Please design the face seal for a quick hose coupler carrying water and diesel at 10 bar, from -20 to 60 °C.

It lies on a flat turned seat, in a recess 56 mm in diameter and 6.8 mm high. The way in is a 54 mm socket above the recess, and a user must be able to change the seal by hand. It must not fall out when the hose is off.

The flow bore through the seat is 37.5 mm, and the seal must not bulge into it. A flat adapter nose, 53.4 mm in outside diameter, comes down on the seal and stops 5.35 mm above the seat. Two hand levers drive it, so the seal should be squeezed by at least 0.6 mm and no more than 1.5 mm. We use 20,000 a year, plus spares.

Diesel rules out natural rubber and EPDM, so this is nitrile. A plain rectangular ring seals on both flat faces and can go in either way up.

The height is 6.35 mm, which the nose squeezes by 1 mm, or 16%. The outside diameter is 55.6 mm: 0.2 mm a side free in the recess, and 0.8 mm a side wider than the socket, so the ring stays in but can be folded through.

The bore is 41.3 mm, 1.9 mm a side back from the flow. Squeezing moves about 6 mm² of section sideways. Roughly 1 mm² fills the gap outside, and the rest bulges inward by about 1 mm on average, still clear of the flow bore.

It is compression moulded. The mould parts at the upper edges, which keeps the flash line off the middle of the sealing faces.

CAD program (CadQuery, mm):

```python
"""Gasket."""

import cadquery as cq

GASKET_D = 55.6
GASKET_BORE = 41.3
GASKET_H = 6.35

result = (
    cq.Workplane("XY")
    .circle(GASKET_D / 2)
    .circle(GASKET_BORE / 2)
    .extrude(GASKET_H)
)
```
